The little finger of a robotic hand swings sideways on this pivot. Heights run from the underside of the finger block's lower arm. That arm reaches to 1.6 mm; the palm frame, with 3 mm bronze bushes centred at 2.8 and 11.0 mm, lies between 2.1 and 11.7 mm; and the block's upper spine, with an M1.6 set screw at 13.95 mm, lies between 12.2 and 15.7 mm. The pivot goes in from below, turns with the block and must not pass through it. Its top carries a 2 × 1 mm magnet whose face stands at 23.0 mm, under an angle sensor. A knock on the finger loads the block sideways with 530 N, at a gear wheel centred at 17.1 mm. Dry indoor use; ten a year.

The pin runs in bronze. The wheel stands above the upper bush, which therefore takes 530 N × 14.3 / 8.2 = 924 N. The block holds the pin at its spine and its lower arm, so the spine pushes with 530 N × 16.3 / 13.15 = 657 N, 2.95 mm above that bush's middle. This bends the pin with 1,940 Nmm, and a section modulus of 2.57 mm³ gives some 750 MPa. Soft stainless would bend and wear, so it is stainless 420, turned, hardened and ground to 2.97 mm.

A head under the lower arm stops it. The head has a 10 mm collar, 2 mm high, then a 15 mm flange with a 0.6 mm groove round its rim.

A flat 2 mm wide, 1.2 mm from the axis, faces the set screw at 13.95 mm. The screw then locks the pin to the block in turning as well as lengthwise, and any burr stays below the running surface.

Hardened 420 is magnetic and would short the magnet's field. The steel therefore ends 0.8 mm below the magnet's face, and the magnet is glued into a recess only 0.2 mm deep.

The part in FreeCAD (millimetres):

```python
"""Flanged pin."""

import FreeCAD as App
import Part
from FreeCAD import Vector

SMALL = dict(module=0.5, worm_d=5.8, wheel_w=2.8)
DIGIT_TEETH = 25
DIGIT_A = (SMALL["worm_d"] + SMALL["module"] * DIGIT_TEETH) / 2
RUN = 0.03
PIN_D, FLAT_X, FLAT_W = 3, 1.2, 2
BUSH_FLANGE_T = 0.4
MAGNET_D, MAGNET_T, MAGNET_GAP = 2, 1, 0.3
MAGNET_PROUD = 0.8  # the magnet stands clear of its steel pin, which would otherwise short its field
KNUCKLE_Z = 3
BOSS_R = 5.3
SPINE_LOW = BOSS_R - DIGIT_A
SPINE_TOP = SPINE_LOW + 3.5
ARM_TOP = -BOSS_R - DIGIT_A
ARM_LOW = ARM_TOP - 1.6
ARM_SEAT = ARM_TOP - 3.5
FRAME_TOP = KNUCKLE_Z + SPINE_LOW - BUSH_FLANGE_T - 0.1
BOX_HALF = SPINE_TOP + SMALL["wheel_w"] / 2 + KNUCKLE_Z - FRAME_TOP
BRACKET_T = 0.8
UP = Vector(0, 0, 1)
DOWN = Vector(0, 0, -1)


def turned(profile):
    """Revolves a profile of (radius, z) about z."""
    points = [Vector(r, 0, z) for r, z in profile]
    face = Part.Face(Part.makePolygon(points + points[:1]))
    return face.revolve(Vector(0, 0, 0), UP, 360)


def groove(r, low, high):
    return turned([(r, high), (r + 5, high), (r + 5, low), (r, low)])


SPREAD_PIN_OUT = SMALL["wheel_w"] / 2 + BOX_HALF + BRACKET_T - MAGNET_GAP
PIN_LENGTHS = {"spread": SPINE_TOP - ARM_SEAT + SPREAD_PIN_OUT}
PIN_LENGTHS["flanged"] = PIN_LENGTHS["spread"] + ARM_SEAT - ARM_LOW
PIN_FLATS = {"flanged": SPREAD_PIN_OUT + (SPINE_TOP - SPINE_LOW) / 2}
PIN_HEADS = {"flanged": [(5, 0), (5, 2), (5.6, 2.6), (7.2, 2.6), (7.5, 2.9), (7.5, 4.1), (7.2, 4.4)]}
HEAD_GROOVE = (7, -PIN_LENGTHS["flanged"] - 3.8, -PIN_LENGTHS["flanged"] - 3.2)  # round the rim of the flanged pin


def pin_profile(kind):
    """The magnet's face stands at z = 0, the shank points to -z."""
    r, length = (PIN_D - RUN) / 2, PIN_LENGTHS[kind]
    end = [(r, -length)] + [(u, -length - v) for u, v in PIN_HEADS[kind]]
    return [(0, -MAGNET_PROUD), (r - 0.15, -MAGNET_PROUD), (r, -MAGNET_PROUD - 0.3), *end, (0, end[-1][1])]


kind = "flanged"

pin = turned(pin_profile(kind))
pin = pin.cut(groove(*HEAD_GROOVE))
pin = pin.cut(Part.makeCylinder((MAGNET_D + 0.05) / 2, MAGNET_T, Vector(0, 0, 0), DOWN))
pin = pin.cut(Part.makeBox(PIN_D - FLAT_X, 2 * PIN_D, FLAT_W, Vector(FLAT_X, -PIN_D, -PIN_FLATS[kind] - FLAT_W / 2)))

result = pin
Part.show(result)
```
